- Fastens a wafer pod's flange, handles and base to its polycarbonate shell. One pod takes 14, so 700,000 are needed a year.
- Datum: the underside of the head.
- It passes a 3 mm wall through a 6.6 mm hole, then enters an M6 x 1 blind thread that is 13.5 mm deep.
- Eight radial notches, 0.2 mm deep and 45° apart, surround the hole out to 6.5 mm radius. The screw must lock in them.
- The tightest head space is 18 mm across and 4 mm high.
- Worst loads: a pull of 55 N along the axis, or 110 N across it with a pull of 12 N.
- Metal, glue and loose particles are barred. Parts are washed and dried at 70 °C.
- Fitted by hand with a hexagon key.

With metal barred, I need a strong plastic that keeps its preload at 70 °C. PEI does that, and injection moulding suits 700,000 a year; two slides in the tool form the thread on the 6 mm shank.

The shank is 15 mm long: 3 mm for the wall and 12 mm, two diameters, in the boss. That spreads the load over soft polycarbonate threads. A 2.2 mm core runs down the middle and stops 2 mm before the tip, so the shank cools evenly. About 14 mm² is left at the thread root, where the 55 N pull gives 4 MPa and 110 N across the shank gives 8 MPa of mean shear.

The head is 14 mm across and 3.5 mm high, which fits the 4 mm space. It has a socket for a 4 mm key. A ridge across its underside, 0.2 mm high, clicks into the notches every 45° and locks the screw without glue.

The model, in build123d:

```python
"""Screw."""

from math import radians, tan
from build123d import *

DRAFT = 0.7
SCREW = (6, 1, 15)
HEAD_D = 14
HEAD_H = 3.5
LOCK_H = 0.2
CUT = Mode.SUBTRACT


def peg(plane, d, length, draft=DRAFT):
    """A round boss or core, d across at the plane, thinning along its normal."""
    return Solid.make_cone(d / 2, d / 2 - length * tan(radians(draft)), length, plane) if draft else Solid.make_cylinder(d / 2, length, plane)


def level(x, y, z, way=1):
    return Plane((x, y, z), x_dir=(1, 0, 0), z_dir=(0, 0, way))


def ridge(length):
    """The ridge under a screw's head that locks it."""
    with BuildPart() as part:
        with BuildSketch(Plane.YZ):
            Polygon((-0.6, 0), (0.6, 0), (0, -LOCK_H), align=None)
        extrude(amount=length / 2, both=True)
    return part.part


def head_and_shank(screw, high, key):
    with BuildPart() as part:
        add(peg(Plane.XY, HEAD_D, high))
        fillet(part.edges().sort_by(Axis.Z)[-1], 1)
        add([peg(level(0, 0, 0, -1), screw[0], screw[2], 0), ridge(HEAD_D - 2)])
        with BuildSketch(Plane.XY.offset(high)):
            RegularPolygon(key / 2 + 0.05, 6, major_radius=False)
        extrude(amount=1.2 - high, mode=CUT)
    return part.part


result = head_and_shank(SCREW, HEAD_H, key=4) - peg(level(0, 0, HEAD_H, -1), 2.2, HEAD_H + SCREW[2] - 2)
```
